An air gripper's cylinder needs a lid that holds 8 bar and stops the piston. Take the housing's seating face as z 0, with the centre of the bore as origin. The bore's mouth is an oval of 68.8 x 46.8 mm, and the robot plate lies at z 5.5 and must not be touched. The piston's crown, an oval of 40 x 33 mm, has to stop at z 2.57. Its rim, almost as wide as the bore, then stands at z -4.43. The mouth's wall is straight down to z -4, and two air windows, which must not be shut, open into it from z -4.7 to -2.9. Tapped M4 holes wait at x ±23.5, y ±25.5 and at x ±38.5, y 0. Four air drillings with small O-rings end at x ±30.5, y ±20; the two at y 20 need M5 ports to the plate. Keep clear of mounting holes up to 12 mm wide at x ±41, y ±22.5, and of two switch slots at x ±3 in the front edge, y -30. Yearly need: 1,500.

The lid has to seal, stop the piston and stay below the robot plate. I mill it from 7075-T6 and hard anodise it. At 5.4 mm, held to ±0.03, it lies about 0.1 mm under the plate.

The recess for the crown is 2.57 mm deep in the plate and leaves 2.83 mm. Over its 35 mm width, 8 bar gives about 0.5 x 0.8 x (35 / 2.83)² = 61 MPa. The piston presses harder when it stops there: at most 2.2 kN on the crown's 1,086 mm², or 2.03 MPa. Spread evenly, that makes 0.5 x 2.03 x (35 / 2.83)² = 155 MPa, about a third of the alloy's yield strength of some 480 MPa. The six screws share 2.2 kN, about 370 N each, and their heads sink into seats 3 mm deep.

A 3.6 mm spigot enters the bore with 0.08 mm a side. Its groove holds an O-ring against the bore's wall, so a small lift under pressure doesn't open the seal. The groove ends at z -2.8, just above the air windows. The spigot covers the top 0.7 mm of the windows but ends 0.83 mm above the rim of the stopped piston, and the air passes through that gap.

The ends are wavy because the edge must pass inside the mounting holes and still reach the outer screws at x ±38.5. A notch of 14 x 4.5 mm leaves the switch slots open.

CAD program (build123d, mm):

```python
"""Cover."""

import math
from build123d import *

LEAD_IN, EDGE_BREAK = 0.3, 0.2
WIDTH = 60
HEIGHT = 63
COVER_T = 5.4
COVER_SUNK = 0.1
COVER_X, WAVE_Y, WAVE_R, LOBE_X, LOBE_R = 34, 16.3, 19.5, 48.3, 16  # the wave's corners before they are rounded
NOTCH_W, NOTCH_DEPTH, NOTCH_R = 14, 4.5, 4
COVER_SCREW_X, COVER_SCREW_Y, LOBE_SCREW_X = 23.5, 25.5, 38.5
COVER_BORE_D = 7.5
COVER_BORE_DEPTH = 3
COVER_HOLE_D = 4.3
COVER_Z = HEIGHT - (COVER_SUNK + COVER_T)
PILOT_H = 3.6
PILOT_GAP = 0.08
PILOT_GLAND = 1.2
PILOT_GROOVE_W = 2
BORE_L = 68
BORE_W = 46
MOUTH_STEP = 0.4
MOUTH_L, MOUTH_W = BORE_L + 2 * MOUTH_STEP, BORE_W + 2 * MOUTH_STEP
BUSH_L = 11
PLUG_M = 5
BASE_PORT_X = 30.5
BASE_PORT_Y = 20
JAW_STROKE = 13
WEDGE_ANGLE = 36.5  # from the rod's axis
POCKET_Z = 27
SLOPE = math.tan(math.radians(WEDGE_ANGLE))
STROKE = JAW_STROKE / SLOPE
PISTON_H = 13
HOLLOW_DEPTH = 8.5
CROWN_L, CROWN_W, CROWN_GAP = 40, 33, 1
PISTON_Z = POCKET_Z + BUSH_L - HOLLOW_DEPTH
COVER_RECESS_DEPTH = PISTON_Z + PISTON_H + STROKE - COVER_Z


def four(x, y):
    return [(x, y), (-x, y), (-x, -y), (x, -y)]


COVER_SCREWS = four(COVER_SCREW_X, COVER_SCREW_Y) + [(LOBE_SCREW_X, 0), (-LOBE_SCREW_X, 0)]
BASE_PORTS = [(-BASE_PORT_X, BASE_PORT_Y), (BASE_PORT_X, BASE_PORT_Y)]


def both_ends(corners):
    return corners + [(-x, -y, r) for x, y, r in corners]


def wave(grow, reach):
    """One wavy end of the cover, from y = -reach to reach; grow moves it outward."""
    x = COVER_X + grow
    return [(x, -reach, 0), (x, -WAVE_Y, WAVE_R), (LOBE_X + grow, 0, LOBE_R), (x, WAVE_Y, WAVE_R), (x, reach, 0)]


def cover_outline():
    x, front, back = NOTCH_W / 2, -WIDTH / 2, NOTCH_DEPTH - WIDTH / 2
    return both_ends(wave(0, -front)) + [(-x, front, 0), (-x, back, NOTCH_R), (x, back, NOTCH_R), (x, front, 0)]


def rounded(corners):
    with BuildSketch() as sketch:
        Polygon(*[(x, y) for x, y, _ in corners], align=None)
        for x, y, radius in corners:
            if radius:
                fillet(sketch.vertices().sort_by_distance((x, y, 0))[0], radius)
    return sketch.sketch


def ring_groove(length, width, gland):
    """The band that an O-ring's groove takes inside an oval bore."""
    with BuildSketch() as sketch:
        SlotOverall(length, width)
        SlotOverall(length - 2 * gland, width - 2 * gland, mode=Mode.SUBTRACT)
    return sketch.sketch


def turned(*profile):
    """A profile of (radius, z) revolved about z."""
    with BuildPart() as part:
        with BuildSketch(Plane.XZ):
            Polygon(*profile, align=None)
        revolve(axis=Axis.Z)
    return part.part


def seat(d, depth, lead_in=LEAD_IN):
    return turned((0, 0), (d / 2 + lead_in, 0), (d / 2, -lead_in), (d / 2, -depth), (0, -depth))


def on_top(points, z):
    return [Location((x, y, z)) for x, y in points]


with BuildPart() as part:
    extrude(rounded(cover_outline()), COVER_T)
    with Locations(on_top(COVER_SCREWS, COVER_T)):
        add(seat(COVER_BORE_D, COVER_BORE_DEPTH, EDGE_BREAK), mode=Mode.SUBTRACT)
        Hole(COVER_HOLE_D / 2)
    with Locations(on_top(BASE_PORTS, COVER_T)):
        add(seat(PLUG_M, COVER_T), mode=Mode.SUBTRACT)
    # Spigot with its seal groove, round the recess that stops the piston
    with BuildSketch():
        SlotOverall(MOUTH_L - 2 * PILOT_GAP, MOUTH_W - 2 * PILOT_GAP)
    extrude(amount=-PILOT_H)
    chamfer(part.edges().group_by(Axis.Z)[0], LEAD_IN)
    extrude(Pos(Z=-PILOT_H / 2) * ring_groove(MOUTH_L, MOUTH_W, PILOT_GLAND), PILOT_GROOVE_W / 2, both=True, mode=Mode.SUBTRACT)
    with BuildSketch(Plane.XY.offset(-PILOT_H)):
        SlotOverall(CROWN_L + 2 * CROWN_GAP, CROWN_W + 2 * CROWN_GAP)
    extrude(amount=PILOT_H + COVER_RECESS_DEPTH, mode=Mode.SUBTRACT)

result = part.part
```
